This upper vessel of a stovetop coffee maker (100,000 a year) receives up to 150 ml of coffee from below, keeps it from draining back, and pours it. Measured up from its lower edge, a boiler neck with M62 × 2 male thread enters from 2.2 to 8.5 mm; the neck's rim, at 9.5 mm, squeezes a rubber ring (63.5 × 50 × 3 mm) by 0.5 mm, trapping a 57 mm filter disc, 0.8 mm thick, dished 1.8 mm down and pushed up by as much as 3 bar. At 75 mm lies the plane of the ten-sided lid, 90 mm across corners, and of its 2 mm pin, 51 mm from the axis, with lid ears 11.3 mm apart; the pin also holds a handle, loaded with 100 N, whose 6.3 mm wide root reaches 4.4 mm inside the pin, 4.2 mm above and 12.9 mm below it, its shoulder 4 mm outside.

Above its skirt the vessel widens upward, so steel cores draw straight out and it can be pressure die cast in one piece with spout, riser and lug. The alloy is EN AC-44300, fit for food, with 2 mm walls. The skirt is then turned.

Coffee rises through a central riser with a closed top. Two sawn outlets, 3 mm high, start 62 mm up, and about 184 ml fits below them, so a full brew cannot run back.

A 63.6 mm groove behind the thread holds the ring, with its seat at 12 mm. The filter's flange lies in a 57.4 mm recess, 0.8 mm deep. Six studs stop 0.2 mm above the dished filter and back it under pressure.

The lug is 10.4 mm wide, 0.45 mm clear of each lid ear. Its 6.6 mm pocket takes the handle's root, and its flat end takes the shoulder. The pocket's roof is only 0.9 to 1.2 mm thick, the price of a deep root.

The part in FreeCAD (millimetres):

```python
"""Collector."""

from math import cos, pi, radians, sin, tan

import FreeCAD as App
import Part
from FreeCAD import Vector

SIDES, DRAFT = 10, 2
FLAT = cos(pi / SIDES)  # radius to a facet over radius to a corner
EDGE_R = 1.5
CORNER_R = 0.6
TURNED_CONE = 4  # width of the cone that cuts the facets' corners just above the skirt
THREAD_D = 62
SKIRT_D = 66.5
SKIRT_H, SKIRT_CHAMFER, COLLECTOR_H = 13, 0.3, 75
PILOT_D, PILOT_H = 62.6, 2.5  # centres the skirt on the neck before the threads meet
LOW_R, RIM_R, RIM_BAND = 35.5, 44.8, 1.2  # radii to the corners; the upright band under the lid
WALL, FLOOR_T, FLOOR_R, DOME_R, DOME_RISE = 2, 2.2, 1.5, 26, 3
SEAT_Z, GROOVE_D, GROOVE_W, FILTER_SEAT_D = 12, 63.6, 3.2, 57.4  # takes the 3-cup gasket and filter
RISER_H, RISER_FOOT_D, RISER_TOP_D, RISER_BLEND_R = 68, 14, 10.5, 2.5
OUTLET_Z, OUTLET_H, OUTLET_POST = 62, 3, 4
STUDS, STUD_RING_R, STUD_D, STUD_DRAFT, STUD_GAP = 6, 11, 3.5, 10, 0.2  # they back the filter plate under pressure
SPOUT_X, SPOUT_HALF, SPOUT_TAPER, SPOUT_LEAN, SPOUT_WALL, THROAT_X, LIP_X, LIP_DROP = 42, 10, 16, 17, 1.5, 54, 61, 3.5
SPOUT = [(39, 0), (39, 33), (THROAT_X, 7.5, 6), (LIP_X, 5), (LIP_X, LIP_DROP), (THROAT_X, 0)]  # reach, drop below the rim, radius
CHANNEL = [(37.5, 0), (37.5, 28), (53, 6.2, 4.5), (LIP_X + 1, 3), (LIP_X + 1, 0)]
PIN_X = 51
PIN_D = 2
PIN_L = 18
LUG_W, LUG_NOSE_X, LUG_POINT, LUG_END_X, LUG_UP = 10.4, 44.6, 1.2, 55, 5.2
LUG_DOWN, POCKET_W, POCKET_DOWN, POCKET_R, POCKET_LEAD = 15, 6.6, 13, 1.2, 0.9
POCKET_X, POCKET_UP = 46.4, 4.3  # the root's end and top lie two pin diameters or more from the pin's axis
SHEET = 0.8
DISH_DEPTH = 1.8
STUD_Z = SEAT_Z + SHEET - DISH_DEPTH + STUD_GAP
COLLECTOR_SLOPE = (RIM_R - LOW_R) / (COLLECTOR_H - SKIRT_H)


def slope(angle):
    return tan(radians(angle))


def ring(corners):
    """A closed wire of straight edges."""
    return Part.Wire([Part.makeLine(a, b) for a, b in zip(corners, corners[1:] + corners[:1])])


def outline(points):
    """A closed wire in the XZ plane through (x, z) or (x, z, corner radius)."""
    corners = [Vector(p[0], 0, p[1]) for p in points]
    turns = []  # start, middle and end of each corner
    for i, p in enumerate(points):
        corner = corners[i]
        if len(p) < 3:
            turns.append((corner, None, corner))
            continue
        r = p[2]
        back = (corners[i - 1] - corner).normalize()
        ahead = (corners[(i + 1) % len(corners)] - corner).normalize()
        half = back.getAngle(ahead) / 2
        middle = corner + (back + ahead).normalize() * (r / sin(half) - r)
        turns.append((corner + back * (r / tan(half)), middle, corner + ahead * (r / tan(half))))
    edges = []
    for i, (start, middle, end) in enumerate(turns):
        edges.append(Part.makeLine(turns[i - 1][2], start))
        if middle is not None:
            edges.append(Part.Arc(start, middle, end).toShape())
    return Part.Wire(edges)


def turned(points):
    """A solid of revolution about z through (r, z) or (r, z, corner radius)."""
    return Part.Face(outline(points)).revolve(Vector(0, 0, 0), Vector(0, 0, 1), 360)


def above(origin, normal, offset=0):
    """A block that covers everything on the normal's side of a plane."""
    block = Part.makeBox(200, 200, 100, Vector(-100, -100, offset))
    block.Placement = App.Placement(origin, App.Rotation(Vector(0, 0, 1), normal))
    return block


def faceted(z0, r0, z1, r1, edge_r=EDGE_R):
    """A ten-sided taper with softened edges."""
    angles = [2 * pi * i / SIDES for i in range(SIDES)]
    low, high = [ring([Vector(r * cos(a), r * sin(a), z) for a in angles]) for z, r in ((z0, r0), (z1, r1))]
    taper = Part.makeLoft([low, high], True, True)
    return taper.makeFillet(edge_r, [e for e in taper.Edges if e.BoundBox.ZLength > 1])


def spout(side_view, inset):
    """A wedge between the spout's two flanks, each moved in by inset."""
    profile = Part.Face(outline([(-x, COLLECTOR_H - drop, *r) for x, drop, *r in side_view]))
    wedge = profile.translated(Vector(0, -2 * SPOUT_HALF, 0)).extrude(Vector(0, 4 * SPOUT_HALF, 0))
    for side in (1, -1):
        wedge = wedge.cut(above(
            Vector(-SPOUT_X, side * SPOUT_HALF, COLLECTOR_H),
            Vector(-slope(SPOUT_TAPER), side, -slope(SPOUT_LEAN)),
            -inset,
        ))
    if inset:
        wedge = wedge.makeFillet(CORNER_R, [
            e for e in wedge.Edges
            if abs(e.tangentAt(e.getParameterByLength(e.Length / 2)).x) > 0.5
            and e.CenterOfMass.z < COLLECTOR_H - 1
        ])
    return wedge


RISER_BORE = [(DOME_R, SEAT_Z + SHEET), (RISER_FOOT_D / 2 - WALL, SEAT_Z + SHEET + DOME_RISE, RISER_BLEND_R + WALL),
              (RISER_TOP_D / 2 - WALL, RISER_H - WALL, CORNER_R), (0, RISER_H - WALL)]


def collector_room():
    """The coffee space round the riser, with the spout's channel."""
    floor_z = SEAT_Z + SHEET + FLOOR_T
    floor_r = LOW_R + COLLECTOR_SLOPE * (floor_z - SKIRT_H) - WALL / FLAT
    riser = turned([(0, floor_z), (DOME_R, floor_z), (RISER_FOOT_D / 2, floor_z + DOME_RISE, RISER_BLEND_R),
                    (RISER_TOP_D / 2, RISER_H, FLOOR_R), (0, RISER_H)])
    room = faceted(floor_z, floor_r, COLLECTOR_H, RIM_R - WALL / FLAT, 2 * FLOOR_R)
    room = room.makeFillet(FLOOR_R, [e for e in room.Edges if e.CenterOfMass.z < floor_z + 0.01])
    return room.cut(riser).fuse(spout(CHANNEL, SPOUT_WALL))


def studs():
    """The filter plate's props under the domed floor."""
    height = DISH_DEPTH + DOME_RISE
    angles = [2 * pi * i / STUDS for i in range(STUDS)]
    return [
        Part.makeCone(STUD_D / 2, STUD_D / 2 + height * slope(STUD_DRAFT), height,
                      Vector(STUD_RING_R * cos(a), STUD_RING_R * sin(a), STUD_Z))
        for a in angles
    ]


def pocket():
    """The lug's pocket, its mouth chamfered up to the roof; about the pin's axis."""
    end_x = LUG_END_X - PIN_X
    roof = above(Vector(end_x + 1, 0, POCKET_UP), Vector(-slope(DRAFT), 0, 1))
    back = above(Vector(POCKET_X - PIN_X, 0, 0), Vector(-1, 0, COLLECTOR_SLOPE))

    def section(x, grow):
        y = POCKET_W / 2 + grow
        low, high, r = -POCKET_DOWN - grow, POCKET_UP + grow, POCKET_R + grow
        wire = outline([(-y, low, r), (y, low, r), (y, high, r), (-y, high, r)])
        return wire.rotated(Vector(0, 0, 0), Vector(0, 0, 1), 90).translated(Vector(x, 0, 0))

    lead = POCKET_LEAD + 1  # the chamfer runs on past the lug's end
    depth = LUG_END_X + 2 - LUG_NOSE_X
    front_x = end_x - POCKET_LEAD
    block = Part.makeLoft([
        section(end_x + 1 - depth, -depth * slope(DRAFT)),
        section(front_x, -lead * slope(DRAFT)),
    ], True, True).cut(back)
    root = min(block.Faces, key=lambda f: f.CenterOfMass.x)
    block = block.makeFillet(CORNER_R, root.Edges)
    mouth = Part.makeLoft([
        section(front_x, -lead * slope(DRAFT)),
        section(end_x + 1, lead - lead * slope(DRAFT)),
    ], True, True).cut(roof)
    return block.fuse(mouth).removeSplitter()


def collector_body():
    """The faceted outside above the skirt, with spout and lug."""
    lug_l = LUG_END_X + 1 - LOW_R
    lug_draft = LUG_DOWN * slope(DRAFT)

    def lug_section(z, inset):
        x0, x1, y = LOW_R + inset, LOW_R + lug_l - inset, LUG_W / 2 - inset
        return ring([Vector(x0, -y, z), Vector(x1, -y, z), Vector(x1, y, z), Vector(x0, y, z)])

    lug = Part.makeLoft([lug_section(COLLECTOR_H - LUG_DOWN, lug_draft), lug_section(COLLECTOR_H, 0)], True)

    lug_top = Part.makeBox(lug_l, 2 * LUG_W, LUG_UP, Vector(LOW_R, -LUG_W, COLLECTOR_H))
    sides = [Vector(x, y, COLLECTOR_H) for x, y in (
        (LUG_END_X + 1, LUG_W / 2),
        (LUG_NOSE_X + LUG_POINT, LUG_W / 2),
        (LUG_NOSE_X, 0),
        (LUG_NOSE_X + LUG_POINT, -LUG_W / 2),
        (LUG_END_X + 1, -LUG_W / 2),
    )]
    for a, b in zip(sides, sides[1:]):
        outward = (b - a).cross(Vector(0, 0, 1)).normalize()
        lug_top = lug_top.cut(above(a, outward + Vector(0, 0, slope(DRAFT))))
    lug_top = lug_top.makeFillet(
        CORNER_R, [e for e in lug_top.Edges if e.CenterOfMass.z > COLLECTOR_H + LUG_UP - 0.01]
    )

    # the edges where the lug meets the facets
    lug_root = App.BoundBox(
        LOW_R, -LUG_W / 2, COLLECTOR_H - LUG_DOWN - 1,
        LUG_NOSE_X, LUG_W / 2, COLLECTOR_H - 1,
    )
    body = faceted(SKIRT_H, LOW_R, COLLECTOR_H - RIM_BAND, RIM_R)
    rim = max(body.Faces, key=lambda f: f.CenterOfMass.z)
    body = body.fuse(rim.extrude(Vector(0, 0, RIM_BAND))).removeSplitter()
    body = body.fuse(spout(SPOUT, 0)).removeSplitter()
    body = body.fuse(lug).removeSplitter()
    body = body.makeFillet(CORNER_R, [e for e in body.Edges if lug_root.isInside(e.CenterOfMass)])
    body = body.fuse(lug_top)
    # the flat seat of the handle's shoulder
    return body.cut(above(Vector(LUG_END_X, 0, 0), Vector(1, 0, 0))).removeSplitter()


SKIRT_OUTSIDE = [(SKIRT_D / 2 - SKIRT_CHAMFER, 0), (SKIRT_D / 2, SKIRT_CHAMFER), (SKIRT_D / 2, SKIRT_H),
                 (SKIRT_D / 2 + TURNED_CONE, SKIRT_H + TURNED_CONE)]
SKIRT_INSIDE = [(PILOT_D / 2 + SKIRT_CHAMFER, 0), (PILOT_D / 2, SKIRT_CHAMFER), (PILOT_D / 2, PILOT_H), (THREAD_D / 2, PILOT_H),
                (THREAD_D / 2, SEAT_Z - GROOVE_W), (GROOVE_D / 2, SEAT_Z - GROOVE_W), (GROOVE_D / 2, SEAT_Z),
                (FILTER_SEAT_D / 2, SEAT_Z), (FILTER_SEAT_D / 2, SEAT_Z + SHEET)]

outlets = [
    Part.makeBox(RISER_FOOT_D, RISER_TOP_D, OUTLET_H,
                 Vector(-RISER_FOOT_D / 2, side * (OUTLET_POST + RISER_TOP_D) / 2 - RISER_TOP_D / 2, OUTLET_Z))
    for side in (1, -1)
]
pin_hole = Part.makeCylinder(PIN_D / 2, PIN_L, Vector(PIN_X, -PIN_L / 2, COLLECTOR_H), Vector(0, 1, 0))

result = collector_body()
result = result.cut(turned([*SKIRT_OUTSIDE[2:], (SKIRT_OUTSIDE[3][0], SKIRT_H)]))
result = result.fuse(turned([(0, 0), *SKIRT_OUTSIDE[:3], (0, SKIRT_H)]))
result = result.cut(collector_room())
result = result.cut(turned([(0, 0), *SKIRT_INSIDE, *RISER_BORE]))
result = result.multiFuse(studs())
for outlet in outlets:
    result = result.cut(outlet)
result = result.cut(pocket().translated(Vector(PIN_X, 0, COLLECTOR_H)))
result = result.cut(pin_hole).removeSplitter()
Part.show(result)
```
